This part carries the motor and gears of a cat laser toy inside an oval shell, 62 x 60 mm, centred at y = 15; the origin is the output axis on the part's upper face, z up, in mm. Above stand 2 x 20 steel pins at (0, 0) and (11.23, 4.09), from z = -0.7, with gears that start at z = 2.4 and 5, and a gear cover fixed by ST2.2 screws at (-12.7, -4.6) and (23.9, 8.7); below hangs a motor at (0, 11.95), 24.4 across and 12.3 long, with a 6 mm boss, two M2 holes 17 apart and a steel strap on screws 30 apart, stalling at about 0.001 N m. The shell offers 4.6 mm screw bosses pointing along -x, ending at (11.3, -6, -6.5) and (19.3, 29.5, -6.5), and a slot 1.9 x 15.3 from x = -22.5 outward at y = 18; two 1 mm wires pass the rear edge, and 60,000 are made a year.

Gear centres matter most here, so one ABS moulding holds both pins and the motor. The plate is 1.6 mm thick, to enter the shell's slot with 0.3 mm to spare. Two bosses lift the gears to their starting heights, with blind holes of 2.05 mm for the pins; a 0.9 mm floor keeps the pins from falling through.

The motor sits in a cup 4 mm deep. Two 1.3 mm pegs enter its M2 holes and keep it from turning, and posts as long as the can, 12.3 mm, carry the strap's screws. A low ridge on top locates the cover.

Two lugs hang down to meet the shell's bosses. Each boss enters its lug by 0.7 mm, so the boss takes the weight and the screw only clamps. Gussets brace the lugs. These holes lie across the mould's opening and need side pins. Two slots in the rear edge take the wires. Slots of 1 mm, like the wires, wouldn't pinch them, so these are 0.8 mm wide and squeeze each wire by 0.2 mm.

The part in CadQuery (millimetres):

```python
"""Motor plate."""

import math
import cadquery as cq

DRAFT = 1  # degrees
FINE_DRAFT = 0.6  # on ribs, posts and deep walls
PILOT_D = 1.75
CLEAR_D = 2.6
BOSS_D = 4.6
LEAD_IN = 0.3
RIB = 1.1
MODULE = 0.5
PINION_TEETH = 12
WHEEL_TEETH = 36
CENTRES = MODULE * (PINION_TEETH + WHEEL_TEETH) / 2 - 0.05  # a little close, as the gears part by their play under load
LAY_ANGLE = 20
LAY_AT = (CENTRES * math.cos(math.radians(LAY_ANGLE)), CENTRES * math.sin(math.radians(LAY_ANGLE)))
MOTOR_AT = (0, CENTRES)
LEVEL = 2.6
PIN_D = 2
PIN_FLOOR = 0.9
PIN_PLAY = 0.05
SLIP_PLAY = 0.2
PLATE_T = 1.6
STACK_Z = 2.4
COVER_WALL = 1.4
COVER_R = 11.7
PLATE_OUTLINE = [(-18, -12.8), (14, -12.8), (28, 2), (28, 16), (22, 34.5), (10, 34.5), (-26, 24), (-26, 14), (-18, 6)]
WIRE_SLOT_XS, WIRE_SLOT_Y = (-13, -10), 25.5  # slots that pinch the two wires
EAR_OUT = 13.5
CUP_DEPTH = 4
DRIVE_LUGS, LUG_DROP, LUG_T, LUG_WIDTH, GUSSET = [(12, -6), (20, 29.5)], 6.5, 2.2, 7.2, 4.5  # x of the outer face, y
LUG_SEAT = 0.7  # so deep each boss of the body enters its lug
MOTOR_D = 24.4
MOTOR_LENGTH = 12.3
MOTOR_BOSS_D = 6
MOTOR_HOLE_R = 8.5
STRAP_PITCH = 30
WIRE_D = 1
WIRE_PINCH = 0.2  # the slots are so much narrower than the wires


def slope(degrees):
    return math.tan(math.radians(degrees))


X, Y, Z = cq.Vector(1, 0, 0), cq.Vector(0, 1, 0), cq.Vector(0, 0, 1)


def turned(at, way, profile):
    """A round solid along way (X or Z), from points of (distance, radius)."""
    return (
        cq.Workplane(cq.Plane(at, way, Y))
        .polyline([(0, 0), *profile, (profile[-1][0], 0)])
        .close()
        .revolve(360, (0, 0), (1, 0))
    )


def post(at, way, d, length, draft=0):
    """A round post or hole of diameter d at its start; it narrows by the draft, or widens if that is negative."""
    return turned(at, way, [(0, d / 2), (length, d / 2 - length * slope(draft))])


def hole(at, way, d, depth, seat=None, lead=LEAD_IN, draft=FINE_DRAFT):
    """A cored hole with a lead-in; it has draft only beyond the depth that seats."""
    seat = seat or depth
    profile = [(0, d / 2 + lead), (lead, d / 2), (seat, d / 2)]
    if depth > seat:
        profile.append((depth, d / 2 - (depth - seat) * slope(draft)))
    return turned(at, way, profile)


def peg(at, way, d, length):
    return turned(at, way, [(0, d / 2), (length - LEAD_IN, d / 2), (length, d / 2 - LEAD_IN)])


def case_outline(radius):
    """The gear case lies so far round its three shafts."""
    return cq.Workplane("XY").polyline([(0, 0), LAY_AT, MOTOR_AT]).close().offset2D(radius)


COVER_SCREWS = [
    (along * math.cos(math.radians(LAY_ANGLE)), along * math.sin(math.radians(LAY_ANGLE)), 0)
    for along in (-EAR_OUT, CENTRES + EAR_OUT)
]
STRAP_SCREWS = [(side * STRAP_PITCH / 2, CENTRES, -PLATE_T - MOTOR_LENGTH) for side in (-1, 1)]

motor = cq.Vector(*MOTOR_AT, -PLATE_T)
plate = (
    cq.Workplane("XY")
    .polyline(PLATE_OUTLINE)
    .close()
    .extrude(-PLATE_T)
    .edges("|Z and (not <Y)")
    .fillet(4)
    .edges("|Z and <Y")
    .fillet(10)
)

# locates the cover
rim = case_outline(COVER_R - COVER_WALL - 0.1).extrude(1.2)
rim = rim.cut(case_outline(COVER_R - COVER_WALL - 0.1 - RIB).extrude(1.2))
plate = plate.union(rim)

for at, height in (((0, 0), STACK_Z), (LAY_AT, STACK_Z + LEVEL)):
    plate = plate.union(post((*at, 0), Z, BOSS_D + 0.2, height, DRAFT))
    plate = plate.cut(hole((*at, height), -Z, PIN_D + PIN_PLAY, height + PLATE_T - PIN_FLOOR))

plate = plate.union(post(motor, -Z, MOTOR_D + 3, CUP_DEPTH, DRAFT))
for at in STRAP_SCREWS:
    plate = plate.union(post(at, Z, BOSS_D, MOTOR_LENGTH, -FINE_DRAFT))
    plate = plate.cut(hole(at, Z, PILOT_D, 10, 6))
plate = plate.cut(post(motor, -Z, MOTOR_D + 0.2, CUP_DEPTH, -DRAFT))
plate = plate.cut(post(motor, Z, MOTOR_BOSS_D + 0.15, PLATE_T))
for side in (-1, 1):
    # in the can's M2 holes, to keep it from turning
    plate = plate.union(peg(motor + Y * (side * MOTOR_HOLE_R), -Z, 1.3, 1.5))

for x, y in DRIVE_LUGS:
    lug = (
        cq.Workplane("XY", origin=(x - LUG_T / 2, y, -PLATE_T))
        .rect(LUG_T + 0.1, LUG_WIDTH)
        .extrude(PLATE_T - LUG_DROP - LUG_WIDTH / 2, taper=FINE_DRAFT)
    )
    plate = plate.union(lug)
    for side in (-1, 1):  # gussets
        top, bottom = GUSSET + LUG_T / 2, 0.2 + LUG_T / 2
        gusset = (
            cq.Workplane("XY", origin=(x - LUG_T / 2, y + side * (LUG_WIDTH - RIB - 0.3) / 2, -PLATE_T))
            .moveTo(-top / 2, 0)
            .rect(top, RIB + 0.1)
            .workplane(offset=PLATE_T - LUG_DROP - 2)
            .moveTo(-bottom / 2, 0)
            .rect(bottom, RIB - 0.1)
            .loft()
        )
        plate = plate.union(gusset)
    plate = plate.cut(post((x + 1, y, -LUG_DROP), -X, CLEAR_D, LUG_T + 2))
    # a pilot for the body's boss
    plate = plate.cut(hole((x + 0.05, y, -LUG_DROP), -X, BOSS_D + SLIP_PLAY, LUG_SEAT + 0.05))

wire_slots = (
    cq.Workplane("XY")
    .pushPoints([(x, WIRE_SLOT_Y + 5 - WIRE_D / 2) for x in WIRE_SLOT_XS])
    .slot2D(10, WIRE_D - WIRE_PINCH, 90)
    .extrude(-PLATE_T)
)
plate = plate.cut(wire_slots)
for at in COVER_SCREWS:
    plate = plate.cut(post(at, -Z, CLEAR_D, PLATE_T))

result = plate
```
